I need the folding rotor blade for the motors that turn anticlockwise, seen from above. Two blades share a rotor. It hovers at 9,300 rpm with 0.53 N and must reach 1.1 N at 13,500 rpm.

Each blade pivots on a screw 4.7 mm from the rotor's axis. The screw's shoulder is 2.2 mm in diameter and 3.8 mm high, its head 4.2 mm wide and 0.6 mm thick. The blade must swing freely, so that spin opens it and a knock folds it. Take z = 0 at the motor's top face, where the shoulder starts.

Nothing may reach beyond 62 mm from the rotor's axis. From 56 mm outward, fixed parts of the body rise to z = 1; pass them by 2 mm or more. The moulder cannot fill edges that thin out to nothing. Expect grass, grit and beginners. Four a drone makes 240,000 a year.

Spin sets the load. The blade weighs about 1 g with its centre some 28 mm from the axis, so at 13,500 rpm (1,414 rad/s) it pulls with roughly 55 N. The eye is 5.9 mm across with a 2.35 mm bore. The blade is weakest where it leaves the eye, with about 7 mm²: 8 MPa. Nylon with 30% glass carries that easily and stays stiff in a thin section.

The eye is 3.65 mm high under the screw's head, 0.15 mm less than the shoulder. The screw tightens on its shoulder and the blade stays free. The head sits in a 4.4 mm recess.

The blade runs 55 mm from the pivot, so the tip turns at just under 60 mm. The chord is widest, 14.5 mm, near mid-span. The angle falls from 17° at 22 mm from the axis to 5° at the tip. The outer part rises to about z = 4.5, clear of the body.

The trailing edge keeps its thickness almost to the end and stops in a 0.3 mm land, so that it fills. That costs a little drag.

The part in build123d (millimetres):

```python
"""Anticlockwise blade. The origin is on the pivot's axis, 4.7 from the rotor's, at the motor's top face; +x runs to the tip, +y leads."""

from build123d import *

PLAY = 0.2  # the recess is wider than the screw's head by this
BLADE_EYE = 5.9
BLADE_EYE_Z = (0.05, 4.1)
BLADE_EYE_PARTING = 2.3
SHOULDER_D, SHOULDER_H, BLADE_SCREW_HEAD = 2.2, 3.8, (4.2, 0.6)
BLADE_ROWS = [  # x, leading edge y and z, trailing edge y and z, thickness; the tip rises over the body
    (1.5, 1.9, 2.8, -1.9, 1.7, 1.9),
    (4, 3.0, 3.4, -3.4, 1.4, 1.6),
    (7, 4.6, 4.1, -5.1, 1.0, 1.3),
    (11, 5.6, 4.6, -6.6, 0.6, 1.2),
    (17, 6.0, 4.6, -7.6, 0.4, 1.1),
    (25, 5.9, 4.6, -8.1, 0.8, 1.1),
    (33, 5.6, 4.7, -7.8, 1.7, 1.1),
    (41, 4.9, 4.8, -6.9, 2.7, 1.05),
    (48, 4.1, 4.9, -5.3, 3.7, 1.0),
    (53, 3.3, 5.0, -3.7, 4.4, 0.9),
    (55, 2.9, 5.0, -2.9, 4.5, 0.85),  # the tip turns at 59.8 from the rotor's axis, within the 62 allowed
]
BLADE_LAND, BLADE_CAMBER = 0.3, 0.035  # the trailing edge runs out to its land within a millimetre, so that it fills


def blade_curve(row, way):
    """Poles of a blade's upper (1) or lower (-1) face, or of its camber line (0), from the leading edge."""
    x, lead_y, lead_z, trail_y, trail_z, thickness = row
    lead, trail = Vector(x, lead_y, lead_z), Vector(x, trail_y, trail_z)
    camber = (lead - trail).length * BLADE_CAMBER
    return [lead + (trail - lead) * f + Vector(0, 0, camber * arch + way * depth / 2)
            for f, arch, depth in ((0, 0, 0.1), (0.01, 0, 1.3 * thickness), (0.3, 1.8, 1.15 * thickness), (0.65, 1.4, 0.7 * thickness), (0.97, 0.1, 1.5), (1, 0, BLADE_LAND))]


def blade_section(row):
    """A cambered aerofoil with a round nose."""
    upper, lower = blade_curve(row, 1), blade_curve(row, -1)[::-1]
    return Wire([Edge.make_bezier(*upper), Edge.make_line(upper[-1], lower[0]), Edge.make_bezier(*lower), Edge.make_line(lower[-1], upper[0])])


hand = 1

low, top = BLADE_EYE_Z
with BuildPart() as piece:
    add(Solid.make_loft([blade_section(row) for row in BLADE_ROWS]))
    with BuildSketch(Plane.XZ):
        r = BLADE_EYE / 2
        Polygon((0, low), (r - 0.05, low), (r, BLADE_EYE_PARTING), (r - 0.05, top), (0, top), align=None)
    revolve(axis=Axis.Z)
    with Locations((0, 0, top + 1)):
        CounterBoreHole((SHOULDER_D + 0.15) / 2, (BLADE_SCREW_HEAD[0] + PLAY) / 2, top + 1 - SHOULDER_H + 0.1)
    if hand < 0:
        mirror(about=Plane.XZ, mode=Mode.REPLACE)

result = piece.part
```
